The battery of a fire robot comes out through an opening in the hull's sloping bow. Design the lid. From the opening's centre:

- The opening is 352 mm wide and 208 high, and the sheet round it is flat for 28 mm on all sides.
- Sixteen M4 threads stand on a 376 × 232 rectangle, six along each long side and four along each short one, corners included.
- A 3 mm foam gasket lies between. Rings, 8 mm wide and 2 high, sit round the screws and stop its squeeze at 2 mm.

The screws have sealing rings under their heads. Hose jets hit the lid from the front; the joint must reach IP65. One person takes it off by hand for each battery change. 40 a year.

The foam must be pressed evenly, so what counts is a flat plate that does not bow between screws 75 to 77 mm apart. Soft foam asks little force, and 3 mm of 5052-H32 is stiff enough at that spacing and weighs under 1 kg.

The lid is 398 × 254 mm with corners of radius 10. It overlaps the opening by 23 mm all round: 12 to the screws and 11 beyond them, within the flat 28. The sixteen holes are 4.5 mm, so the lid finds all its threads, and the screws' sealing rings still cover them.

It has no folds or ribs, so laser cutting makes it whole. The alloy stands up to weather under its paint.

CAD program (build123d, mm):

```python
"""Bow hatch."""

from build123d import *

HATCH_OPENING, HATCH_SPAN, HATCH_T = 352, (32, 240), 3
LID_LAP, LID_SCREW, SPACER_D = 23, 12, 8
CLEAR = {3: 3.4, 4: 4.5, 5: 5.5, 6: 6.6, 8: 9, 10: 11, 12: 13, 16: 17}


def border(size, columns, rows, about=(0, 0)):
    """Evenly spaced points round a rectangle."""
    return [(about[0] + size[0] * (i / (columns - 1) - 0.5), about[1] + size[1] * (j / (rows - 1) - 0.5))
            for i in range(columns) for j in range(rows) if i in (0, columns - 1) or j in (0, rows - 1)]


def holes(d, points):
    """Round holes in the sketch that is being drawn."""
    with Locations(*points):
        Circle(d / 2, mode=Mode.SUBTRACT)


HATCH_SIZE = (HATCH_OPENING, HATCH_SPAN[1] - HATCH_SPAN[0])
HATCH_SCREWS = border([s + 2 * LID_SCREW for s in HATCH_SIZE], 6, 4)


def lid_outline(opening, screws, gasket=False):
    with BuildSketch() as sketch:
        RectangleRounded(*[s + 2 * LID_LAP for s in opening], 10)
        holes(SPACER_D - 0.3 if gasket else CLEAR[4], screws)  # the foam grips the spacer rings that set its squeeze
        if gasket:
            RectangleRounded(*opening, 8, mode=Mode.SUBTRACT)
    return sketch.sketch


with BuildPart() as hatch:
    extrude(lid_outline(HATCH_SIZE, HATCH_SCREWS), HATCH_T)

result = hatch.part
```
